An exoskeleton's back frame needs a plate that ties two spine rails together. It carries the backpack's equipment behind and the harness's force sensor in front.

Datum: centre line and lowest rail screws; x to the wearer's left, z up, in mm.

- Rails: M4 at x ±70, z 0, 120, 240, 360.
- Sensor: four M4 from behind, on a 60 circle at 45°, centre z 206; up to 1 kN.
- Power board, 5 above the plate: M3, x ±55, z 166 and 240.
- Computer, 100 × 80: M3, x −81 and 9, z 266 and 336.
- Contactor: M4, x 58, z 273 and 329.
- Resistor: M3 at (42.2, 153.7) and (81.9, 132.3).
- Battery, 170 × 90, centre z 73: strap M4, x ±15, z 11 and 135; stops M3, x ±91.2, z 48 and 98.
- Cover, rim 212 × 372, centre z 175: M4, x ±114, z 35, 135, 315.
- Sensor lead: 14 hole at z 153.

Dry, dusty; 20 a year.

Almost everything here is a hole in one plane, so a flat plate does the job. It is laser-cut from 4 mm 6061-T6, then drilled, tapped and countersunk. The outline needs no tooling, which suits 20 a year.

The 4 mm thickness gives an M4 thread 5.7 turns, so the equipment screws straight into the plate without loose nuts. The rail and sensor screws are countersunk from behind. The countersinks are 2.2 mm deep and leave the rear face flat under the power board.

The plate is 216 mm wide and closes the cover's 212 mm rim. Six small ears reach out to x ±122 for the cover's screws, so that the whole plate needn't be that wide.

Two windows save weight. One is 112 × 76 mm under the battery, the other 58 × 64 mm under the computer. Both units are larger than their windows and close them against dust. The edges are broken, because fitters handle the plate, and the surface is anodised.

The part in build123d (millimetres):

```python
"""Back plate. Here z counts from the ground: the brief's datum, the lowest rail screws, is at z 1029."""

import math
from collections import namedtuple
from build123d import *

BACK = (0, 1, 0)
CLEAR = {3: 3.4, 4: 4.5, 5: 5.5, 6: 6.6}
SUNK_HEAD = 2.24
Pivot = namedtuple("Pivot", "pin bush_d bush_l flange_d tongue gap fork stop_r dowel_l")
WIDE = Pivot(12, 14, 11, 18, 29.8, 32, 52, 12, 50)
LUG_MID = 76
SHOULDER_Z = 1510
BEAM_H = 36
HIP_Z = 986
RAIL_X = 70
RAIL_FOOT, RAIL_TOP = HIP_Z + WIDE.fork / 2, SHOULDER_Z - LUG_MID - BEAM_H / 2
RAIL_SCREW_PITCH = 120
PLATE_T = 4
BACK_PLATE = [(108, 1014, 30), (108, 1046), (122, 1054, 4), (122, 1074, 4), (108, 1082), (108, 1146), (122, 1154, 4), (122, 1174, 4), (108, 1182),
              (108, 1326), (122, 1334, 4), (122, 1354, 4), (108, 1362), (108, 1402, 30)]
PLATE_WINDOWS = [(-56, 56, 1064, 1140), (-58, 0, 1298, 1362)]  # battery and computer close them
SENSOR_Z = 1235
SENSOR_CIRCLE = 60
PACK_Z = 1204
PACK_SCREWS = [(x, PACK_Z + dz) for x in (-114, 114) for dz in (-140, -40, 140)]
BATTERY = (170, 76, 90)
BATTERY_Z = 1102
STRAP_W = 50
STRAP_FOOT = 24
BATTERY_POSTS = [(x, BATTERY_Z + dz) for x in (-91.2, 91.2) for dz in (-25, 25)]
SENSOR_PORT_Z = 1182
POWER_HOLES = (110, 74)
POWER_Z = 1232
LEAD_PORT = (10, 14, 18)
RESISTOR_AT = (62, 1172)
RESISTOR_HOLES = [(-19.85, -10.7), (19.85, 10.7)]
COMPUTER_AT = (-36, 1330)
COMPUTER_HOLES = (90, 70)
CONTACTOR_AT = (58, 1330)
CONTACTOR_HOLES = 56


def polar(r, angle):
    return r * math.cos(math.radians(angle)), r * math.sin(math.radians(angle))


def circle_of(d, count, z=0, start=0):
    """The points of a bolt circle about z."""
    return [(*polar(d / 2, start + 360 * k / count), z) for k in range(count)]


def grid(size, centre=(0, 0)):
    """The four corners of a hole pattern."""
    return [(centre[0] + i * size[0] / 2, centre[1] + k * size[1] / 2) for i in (-1, 1) for k in (-1, 1)]


def at_y(y, points):
    return [(p[0], y, p[1]) for p in points]


def front_plane(y):
    """Sketches in (x, z); extrudes forward."""
    return Plane.XZ.offset(-y)


def both_halves(corners):
    return corners + [(-c[0], *c[1:]) for c in reversed(corners)]


def outline(corners):
    """A face through corners (u, v) or (u, v, radius)."""
    points, ends = [Vector(*c[:2]) for c in corners], []
    for k, corner in enumerate(corners):
        p = points[k]
        if len(corner) < 3 or not corner[2]:
            ends.append((p, None, p))
            continue
        a, b = (points[k - 1] - p).normalized(), (points[(k + 1) % len(points)] - p).normalized()
        half = math.acos(a.dot(b)) / 2
        reach = corner[2] / math.tan(half)
        ends.append((p + a * reach, p + (a + b).normalized() * corner[2] * (1 / math.sin(half) - 1), p + b * reach))
    edges = []
    for (start, middle, end), following in zip(ends, ends[1:] + ends[:1]):
        if middle is not None:
            edges.append(Edge.make_three_point_arc(start, middle, end))
        if (following[0] - end).length > 1e-6:
            edges.append(Edge.make_line(end, following[0]))
    face = Face(Wire(edges))
    return face if face.normal_at().Z > 0 else -face


def window(u0, u1, v0, v1, radius=0):
    return outline([(u0, v0, radius), (u1, v0, radius), (u1, v1, radius), (u0, v1, radius)])


def contour(profile):
    """The (radius, z) points of a turned profile, whose corners are (diameter, z) or (diameter, z, chamfer)."""
    points, out = [Vector(c[0] / 2, c[1]) for c in profile], []
    for k, (corner, p) in enumerate(zip(profile, points)):
        near = (points[k - 1], points[(k + 1) % len(points)])
        out += [p + (q - p).normalized() * corner[2] for q in near] if len(corner) > 2 and corner[2] else [p]
    return [(p.X, p.Y) for p in out]


def turned(profile):
    """The half section to revolve about z."""
    return Plane.XZ * outline(contour(profile))


def facing(point, out):
    """A place whose z points along out."""
    return Location(Plane(point, z_dir=out))


def sink(points, out, profile):
    """Cuts a hole of this profile at each point of the face that looks along out."""
    tool = Solid.revolve(turned(profile), 360, Axis.Z)
    add([facing(p, out) * tool for p in points], mode=Mode.SUBTRACT)


def drilled(points, out, d, depth):
    sink(points, out, [(0, 0), (d, 0), (d, -depth), (0, -depth)])


def countersunk(points, out, size, depth):
    head, clear = SUNK_HEAD * size, CLEAR[size]
    sink(points, out, [(0, 0), (head, 0), (clear, (clear - head) / 2), (clear, -depth), (0, -depth)])


RAIL_MID = (RAIL_FOOT + RAIL_TOP) / 2
RAIL_SCREWS = [(k - 1.5) * RAIL_SCREW_PITCH for k in range(4)]
PLATE_SCREWS = [(x, RAIL_MID + z) for x in (-RAIL_X, RAIL_X) for z in RAIL_SCREWS]
SENSOR_SCREWS = [(x, SENSOR_Z + z) for x, z, _ in circle_of(SENSOR_CIRCLE, 4, start=45)]
STRAP_SCREWS = grid((STRAP_W - 20, BATTERY[2] + 2 * STRAP_FOOT - 14))
CONTACTOR_SCREWS = [(CONTACTOR_AT[0], CONTACTOR_AT[1] + k * CONTACTOR_HOLES / 2) for k in (-1, 1)]
RESISTOR_SCREWS = [(RESISTOR_AT[0] - x, RESISTOR_AT[1] + z) for x, z in RESISTOR_HOLES]

with BuildPart() as part:
    with BuildSketch(front_plane(PLATE_T)):
        add(outline(both_halves(BACK_PLATE)))
        for sides in PLATE_WINDOWS:
            add(window(*sides, 10), mode=Mode.SUBTRACT)
    extrude(amount=PLATE_T)
    countersunk(at_y(PLATE_T, PLATE_SCREWS + SENSOR_SCREWS), BACK, 4, PLATE_T)
    drilled(at_y(PLATE_T, PACK_SCREWS + CONTACTOR_SCREWS + [(x, BATTERY_Z + z) for x, z in STRAP_SCREWS]), BACK, 4, PLATE_T)
    drilled(at_y(PLATE_T, grid(POWER_HOLES, (0, POWER_Z)) + grid(COMPUTER_HOLES, COMPUTER_AT) + BATTERY_POSTS + RESISTOR_SCREWS), BACK, 3, PLATE_T)
    drilled([(0, PLATE_T, SENSOR_PORT_Z)], BACK, LEAD_PORT[1], PLATE_T)

result = part.part
```
